- This wall closes the back of a shallow box and holds its power socket and stop switch. Three are needed a year.
- Datum: middle of the lower edge, seen from inside the box.
- It stands between two side walls 184 mm apart. The lid's underside is 46 mm up. The lid is 3 mm thick and has edge slots 38.3 mm wide, centred at 0 and ±57 mm.
- Floor tabs 38 mm wide and 3 mm thick come through at ±47.5 mm.
- Socket: M12 neck with a nut inside, flange 13.8 mm across outside.
- Switch: round body for a 23 mm hole, bezel 26 mm. Its sprung wings grip a panel 2 mm thick.
- Both are wired to terminals 59 to 73 mm left of the middle.
- The switch stops all movement, so it gets pushed hard. Floor and side walls are glued to this wall; the lid must lift off.

The wall is a flat panel with an outline and two holes, so it is laser cut from the same 3 mm MDF board as a 3 mm lid and floor.

Three teeth 37.7 mm wide rise 3 mm into the lid's slots and finish flush with its top. Two notches, 38.3 mm wide, take the floor's tabs.

The switch's wings want 2 mm and the board is 3 mm. Thinning the whole wall would spoil its corners, so I countersink the 23 mm hole from inside to 25 mm. That takes away 1 mm just where the wings spring out.

The switch sits on the centre line, 24 mm up, so a hard push goes through the middle of the box and does not twist it round. The socket goes 45 mm to the left, on the terminals' side. Its hole is 12.2 mm, a close fit on the M12 neck.

The model, in build123d:

```python
"""Rear wall."""

from build123d import *

BOARD_T = 3  # MDF
BOX_W = 190
BOX_H = 50  # from the table
PAD_T = 1
TAB_W = BOX_W / 10  # lid tabs; the wall teeth between them are twice as wide
TEETH_AT = (-3 * TAB_W, 0, 3 * TAB_W)
TAB_PLAY = 0.3
FLOOR_TABS_AT = (-2.5 * TAB_W, 2.5 * TAB_W)
BOX_IN = BOX_W - 2 * BOARD_T
LID_Z = BOX_H - BOARD_T
JACK_AT, SWITCH_AT = (-45, 24), (0, 24)  # in the rear wall; a push on the switch passes through the box's middle
JACK_HOLE_D = 12.2  # for its M12 neck
SWITCH_HOLE_D, SWITCH_SINK_D = 23, 25  # countersunk from inside to the 2 mm that the switch's wings grip


def wall_outline(length, floor_tabs):
    with BuildSketch(mode=Mode.PRIVATE) as outline:
        Rectangle(length, LID_Z - PAD_T, align=(Align.CENTER, Align.MIN))
        with Locations(*[(x, BOX_H - PAD_T - BOARD_T / 2) for x in TEETH_AT]):
            Rectangle(2 * TAB_W - TAB_PLAY, BOARD_T)
        for x in floor_tabs:
            with Locations((x, BOARD_T / 2)):
                Rectangle(2 * TAB_W + TAB_PLAY, BOARD_T, mode=Mode.SUBTRACT)
    return outline.sketch


with BuildPart() as wall:
    extrude(wall_outline(BOX_IN, FLOOR_TABS_AT), BOARD_T)
    with Locations(JACK_AT):
        Hole(JACK_HOLE_D / 2)
    with Locations((*SWITCH_AT, BOARD_T)):
        CounterSinkHole(SWITCH_HOLE_D / 2, SWITCH_SINK_D / 2, counter_sink_angle=90)

result = wall.part
```
